An optical encoder has to be centred on the rear of a servo motor without taking on its heat: the motor's bracket reaches 105 °C, and the encoder should stay below 100 °C. The bracket offers three posts on a 72 mm circle at 35°, 145° and 270°, turned out inside to a 66 mm register 2 mm deep, and the encoder has an 80 mm flange with a 62 mm pilot 1.5 mm high. M3 screws pass from the encoder into the posts, and in the middle the encoder's hub, 26 mm across, reaches 8 mm forward of its flange toward a shaft coupling 19 mm across. The piece between them must keep its thickness under the screws for years; we need 3,000 a year.

Only a poor conductor that does not creep will do, because a softening spacer would slacken the screws and tilt the encoder. Phenolic laminate is a thermoset good for 120 °C and conducts roughly 0.3 W/m K, against some 170 for aluminium. At this number I turn it from laminate tube and drill it.

It is a ring, 80 mm outside like the encoder's flange and 3 mm thick between the two metal faces. A collar 1.5 mm high and 65.96 mm across centres in the posts. The 62 mm bore takes the encoder's pilot. Collar, seat face and bore are cut in one chucking, so the ring adds little run-out of its own.

The two registers leave a collar wall of 2 mm. Three 3.4 mm holes follow the posts' uneven spacing, so the encoder keeps its one position. The open middle clears the encoder's hub by 18 mm all round, and the coupling ends short of the ring.

CAD program (build123d, mm):

```python
"""Encoder mount. The heat barrier between the bracket's posts and the encoder; it centres in the posts and takes the housing's pilot."""

import math
from build123d import *

CLEAR = {2: 2.2, 2.5: 2.7, 3: 3.4, 4: 4.5, 5: 5.5, 10: 11, 12: 13.5}
PILOT_PLAY = 0.04
POST_ANGLES = (35, 145, 270)
POST_PCD = 72
HOUSING_D = 80
HOUSING_PILOT_D = 62
HOUSING_PILOT_H = 1.5
BARRIER_T, BARRIER_PILOT_D = 3, 66  # the insulating mount: with the bracket at 105 C, the encoder runs at about 95 C


def polar(radius, angle):
    return radius * math.cos(math.radians(angle)), radius * math.sin(math.radians(angle))


POST_SCREWS = [polar(POST_PCD / 2, angle) for angle in POST_ANGLES]


def half_section(points):
    """A half section for revolving about z, from (radius, z) or (radius, z, fillet) corners."""
    with BuildSketch() as section:
        with BuildLine():
            Polyline(*[p[:2] for p in points], close=True)
        make_face()
        for r, z, radius in (p for p in points if len(p) == 3):
            fillet(section.vertices().sort_by_distance((r, z, 0))[0], radius)
    return Plane.XZ * section.sketch


BARRIER_PILOT_R = (BARRIER_PILOT_D - PILOT_PLAY) / 2
BARRIER_OUTSIDE = [(BARRIER_PILOT_R - 0.3, -HOUSING_PILOT_H), (BARRIER_PILOT_R, 0.3 - HOUSING_PILOT_H), (BARRIER_PILOT_R, 0), (HOUSING_D / 2, 0), (HOUSING_D / 2, BARRIER_T)]
BARRIER_INSIDE = [(HOUSING_PILOT_D / 2 + 0.3, BARRIER_T), (HOUSING_PILOT_D / 2, BARRIER_T - 0.3), (HOUSING_PILOT_D / 2, -HOUSING_PILOT_H)]

with BuildPart() as mount:
    revolve(half_section(BARRIER_OUTSIDE + BARRIER_INSIDE), Axis.Z)
    with Locations(*POST_SCREWS):
        Hole(CLEAR[3] / 2)

result = mount.part
```
